Eight pins hold the tongs of a forging manipulator together, and each needs something at both ends to keep it from sliding out: 96 a year. I want one part for all of them.

The pins are 160 or 220 mm thick and end flush with the plates they pass through. Take the centre of the pin's end as datum. There are two M16 threads, 45 mm to each side. A grease nipple at the centre, 20 mm across its corners, stands 14 mm proud and must stay usable. At the tightest place another plate passes 34 mm from the pin's end; M16 heads are 10 mm high.

The tongs turn endlessly, so either end may be the lower one. The heaviest pin weighs 170 kg. Hot scale falls on everything.

One disc, 260 mm across, serves both pins. It overlaps the plate by 20 mm round the 220 mm pin and by 50 mm round the 160 mm one.

The load is only the pin's weight, 1.7 kN, and shocks, so S355 plate is ample. The 20 mm thickness comes from the nipple and the room. The nipple stands 14 mm high and so lies 6 mm below the disc's face, where falling scale does not knock it off. With a 10 mm screw head the stack is 30 mm, which leaves 4 mm to the passing plate.

A 30 mm centre hole gives the grease coupling room round the nipple. Two 17.5 mm holes, 90 mm apart, take the M16 screws. The disc is cut from plate, drilled and painted, and has no right or wrong side.

The part in FreeCAD (millimetres):

```python
"""Pin cap. The origin is in the middle of its thickness, so the pin's end lies at z = -10."""

import math
import FreeCAD as App
import Part
from FreeCAD import Vector

CLEAR = {5: 5.5, 12: 13.5, 16: 17.5, 20: 22, 24: 25}  # clearance holes by thread


def ring_of(d, count, start=0):
    """Points on a pitch circle."""
    return [polar(d / 2, start + 360 * k / count) for k in range(count)]


def polar(r, angle):
    return r * math.cos(math.radians(angle)), r * math.sin(math.radians(angle))


PIN_HEAD_T = 20
MAIN_PIN_D = 220
PIN_CAP_BOLTS = ring_of(90, 2)


def disc(d, t, *holes):
    """A disc with through holes given as (diameter, points)."""
    body = Part.makeCylinder(d / 2, t, Vector(0, 0, -t / 2))
    tools = [
        Part.makeCylinder(hole_d / 2, t + 2, Vector(x, y, -t / 2 - 1))
        for hole_d, points in holes
        for x, y in points
    ]
    return body.cut(tools)


result = disc(MAIN_PIN_D + 40, PIN_HEAD_T, (30, [(0, 0)]), (CLEAR[16], PIN_CAP_BOLTS))
Part.show(result)
```
